At the end of a robot's tubular forearm, a cradle with the gripper swings about a cross axis. This part joins the two and holds the servo that swings the cradle.

Datum: the end face of the tube's plug and the tube's axis, z outward, y along the swing axis.

- Plug: 22 mm across, two M3 threads at y = ±7.
- Swing axis at z = 45.
- Cradle: between y = -21.3 and 10.9. The servo's horn meets it at y = 10.9.
- Servo: case outside, on the +y side, its ears' faces 15.6 mm from the horn's face. Case 40.7 x 19.7 mm, centred at z = 35, long side along z; ear holes at 49 x 10 mm.
- On the -y side, a flanged bearing 3 x 8 x 4 mm, flange outward, inner end at y = -23.4.
- Servo torque up to 1.08 N m.
- 2,000 a year.

The cradle needs support on both sides, so this is a U: a floor on the plug and two legs. I cut it from 1.9 mm 5052-H32 and bend it twice. The legs face each other closely, so the second bend is made over a mandrel.

The servo's ears set the +y leg's outer face at 10.9 + 15.6 = 26.5 mm. The bearing sets the other at 23.4 + 3.1 = 26.5 mm, so the U is symmetrical.

The legs are 30.5 mm wide, which leaves 5 mm on each side of the servo's window. They are 65 mm high, 5.5 mm past the centres of the last ear holes. Those holes are tapped M4 in the sheet. The bearing's seat is reamed to 7.99 mm.

Both floor screws lie on the y axis, so servo torque pries the floor against the plug's rim: 1.08 / 0.011 = 98 N, or 49 N a screw, which M3 takes easily. Two slots lighten the leg that holds only the bearing.

CAD program (build123d, mm):

```python
"""Wrist fork."""

from math import cos, radians, sin
from build123d import *

T = 1.9
BEND_R = T
BEND = BEND_R + T
M4 = 4
M3_CLEAR = 3.2
SERVO_L = 40.7
SERVO_W = 19.7
SERVO_MID = -10
EAR_PITCH = (49, 10)
WINDOW_PLAY = 0.25
HORN_PCD = 14
PIVOT_SEAT = 7.99  # reamed; any tighter would bind the balls
FORK_H = 65
FORK_W = 30.5
FORK_HALF = 26.5
FORK_AXIS = 45


def outline(*corners):
    """A polygon through corners (x, y) or (x, y, radius)."""
    points = [c[:2] for c in corners]
    if sum(a[0] * b[1] - a[1] * b[0] for a, b in zip(points, points[1:] + points[:1])) < 0:
        points.reverse()
    with BuildSketch() as sketch:
        Polygon(*points, align=None)
        for x, y, radius in (c for c in corners if len(c) == 3):
            fillet(sketch.vertices().sort_by_distance((x, y, 0))[0], radius)
    return sketch.sketch


def polar(radius, angle, about=(0, 0)):
    return about[0] + radius * cos(radians(angle)), about[1] + radius * sin(radians(angle))


def bend(x_span, y, z, up):
    """A right-angle bend along x on the side of -y: outer faces at y and z, its leg going up (1) or down (-1)."""
    with BuildPart() as corner:
        with BuildSketch(Plane.YZ.offset(x_span[0])):
            with Locations((y + BEND, z + up * BEND)):
                Circle(BEND)
                Circle(BEND_R, mode=Mode.SUBTRACT)
                Rectangle(BEND, BEND, align=(Align.MAX, Align.MAX if up > 0 else Align.MIN), mode=Mode.INTERSECT)
        extrude(amount=x_span[1] - x_span[0])
    return corner.part


EAR_HOLES = [(SERVO_MID + i * EAR_PITCH[0] / 2, j * EAR_PITCH[1] / 2) for i in (1, -1) for j in (1, -1)]
HORN_HOLES = [polar(HORN_PCD / 2, 90 * k) for k in range(4)]


def servo_window(hole):
    """Window, rib notches and four holes for a standard-size servo."""
    with BuildSketch() as sketch:
        with Locations((SERVO_MID, 0)):
            RectangleRounded(SERVO_L + 2 * WINDOW_PLAY, SERVO_W + 2 * WINDOW_PLAY, 0.6)
            SlotOverall(EAR_PITCH[0] + 3, 2.2)
        with Locations(*EAR_HOLES):
            Circle(hole / 2)
    return sketch.sketch


PLUG_HOLES = HORN_HOLES[1::2]

half = FORK_W / 2
leg = outline((-half, BEND), (half, BEND), (half, FORK_H, 9), (-half, FORK_H, 9))
with BuildPart() as fork:
    with BuildSketch():
        Rectangle(FORK_W, 2 * (FORK_HALF - BEND))
        with Locations(*PLUG_HOLES):
            Circle(M3_CLEAR / 2, mode=Mode.SUBTRACT)
    extrude(amount=T)
    add(bend((-half, half), -FORK_HALF, 0, 1))
    mirror(about=Plane.XZ)
    with BuildSketch(Plane.XZ.offset(FORK_HALF - T)):
        add(leg)
        with Locations((0, FORK_AXIS)):
            Circle(PIVOT_SEAT / 2, mode=Mode.SUBTRACT)
        with Locations((-6.2, 20.4), (6.2, 20.4)):
            SlotOverall(21.6, 5, rotation=90, mode=Mode.SUBTRACT)
    extrude(amount=T)
    with BuildSketch(Plane.XZ.offset(-FORK_HALF)):
        add(leg)
        with Locations((0, FORK_AXIS)):
            add(servo_window(M4), rotation=90, mode=Mode.SUBTRACT)
    extrude(amount=T)

result = fork.part
```
